- The moving iron of a proportional solenoid. Its pull must stay nearly level over 22 mm, since a 0.66 N/mm spring sets the position; 53 N are wanted at the end, at 2,130 ampere-turns.
- Stations: from the actuator's mounting face, at rest. It moves 22 mm toward station 0.
- Fixed core: cone 28.5 mm across at station 7, 24.2 at 29.5 and 23 at its tip, 32. Its collar's rear face is at 7.
- Coil former: bore 34 mm at station 7, widening to 35 at 56.
- Flux ring: 33.6 mm bore, stations 56.5 to 66.
- Shaft: 7.99 mm, with a 12 mm clip, 0.7 mm thick, front face at 58.55. The clip carries the thrust.
- Clip retainer: disc 15.05 by 2 mm, pressed in, front face at 56.5. A rubber stop ring, 22 mm across and 2.5 mm thick, covers it.
- Rear stop: rubber ring 35 by 25 mm, front at 87.
- Rear bearing nose: 19 mm across, reaches forward to 80.
- 3,000 a year.

A level pull needs iron that saturates bit by bit. So the front is a socket whose wall is a wedge: 0.6 mm thick at its 29 mm mouth, and growing from 56 to 370 mm² of section over 21.5 mm. Each millimetre of travel brings a little more of it over the core.

The socket follows the core's cone, 5.5° and then 12.5° a side, and keeps 0.35 mm clear at full travel. It is 26.5 mm deep. Behind its floor lie the disc's seat and a pocket for the clip.

The body is 33 mm across, 0.3 mm clear of the flux ring, and 57 mm long, from station 30 to the rear stop. A hollow in the back, 12 mm deep, clears the bearing's nose by 5 mm endways and 1.8 mm a side. A 2 mm cross hole lets air out as the core fills the socket.

Free-cutting steel suits so much turning. Outside, socket and the 8.02 mm bore are cut in one chucking, since runout would use up the gaps.

CAD program (build123d, mm):

```python
"""Armature. z = 0 is the mouth of the socket."""

import math
from build123d import *

STROKE = 22
LEAD_IN = 0.5  # chamfer on the rear outer edge
EDGE = 0.3  # broken edge
FLANGE_T = 6
RECESS_L = 1
CLIP_GROOVE_W = 0.75
TAPER, TIP_TAPER, TIP_L = 5.5, 12.5, 2.5  # half angles of socket and pole, along their length and at the pole's tip
ARMATURE_D, ARMATURE_L, ARMATURE_BORE = 33, 57, 8.02
MOUTH_D, MOUTH_LAND, WEDGE_L = 29, 0.6, 21.5
WASHER_D = 15
WASHER_T = 2
PAD_T = 2.5
CLIP_POCKET_D = 12.5
HOLLOW_D, HOLLOW_FLOOR_D, HOLLOW_L = 25, 21, 12  # clears the rear bearing's nose
VENT_D, VENT_Z = 2, 24
POLE_COLLAR_L = 2
MOUTH_CLEAR = 1
OVERLAP = 2  # of mouth and pole, at rest
COIL_AT = FLANGE_T - RECESS_L
CONE_AT = COIL_AT + POLE_COLLAR_L
ARMATURE_AT = CONE_AT + MOUTH_CLEAR + STROKE
POLE_L = ARMATURE_AT + OVERLAP
WASHER_AT = POLE_L + STROKE + PAD_T
SLOPE, TIP_SLOPE = math.tan(math.radians(TAPER)), math.tan(math.radians(TIP_TAPER))
SOCKET_L, SOCKET_KNEE_L = WASHER_AT - ARMATURE_AT, STROKE + OVERLAP - TIP_L
SOCKET_KNEE_D = MOUTH_D - 2 * SOCKET_KNEE_L * SLOPE
SOCKET_FLOOR_D = SOCKET_KNEE_D - 2 * (SOCKET_L - SOCKET_KNEE_L) * TIP_SLOPE
MOUTH_OUTSIDE_D = MOUTH_D + 2 * MOUTH_LAND


def half_section(*points):
    """Half of a turned piece's section, from (diameter, z) corners."""
    return Polygon(*[(d / 2, z) for d, z in points], align=None)


def corners(sketch, *points):
    """The corners of a half section at these (diameter, z)."""
    return [min(sketch.vertices(), key=lambda v: math.hypot(v.X - d / 2, v.Y - z)) for d, z in points]


seat, hollow = SOCKET_L + WASHER_T, ARMATURE_L - HOLLOW_L
pocket = seat + CLIP_GROOVE_W
with BuildPart() as armature:
    with BuildSketch(Plane.XZ) as body:
        half_section((MOUTH_D, 0), (MOUTH_OUTSIDE_D, 0), (ARMATURE_D, WEDGE_L), (ARMATURE_D, ARMATURE_L), (HOLLOW_D, ARMATURE_L), (HOLLOW_FLOOR_D, hollow),
                     (ARMATURE_BORE, hollow), (ARMATURE_BORE, pocket), (CLIP_POCKET_D, pocket), (CLIP_POCKET_D, seat), (WASHER_D, seat), (WASHER_D, SOCKET_L),
                     (SOCKET_FLOOR_D, SOCKET_L), (SOCKET_KNEE_D, SOCKET_KNEE_L))
        chamfer(corners(body, (ARMATURE_D, ARMATURE_L)), LEAD_IN)
        chamfer(corners(body, (WASHER_D, SOCKET_L)), EDGE)
    revolve(axis=Axis.Z)
    with Locations((0, 0, VENT_Z)):
        Cylinder(VENT_D / 2, 2 * ARMATURE_D, rotation=(90, 0, 0), mode=Mode.SUBTRACT)

result = armature.part
```
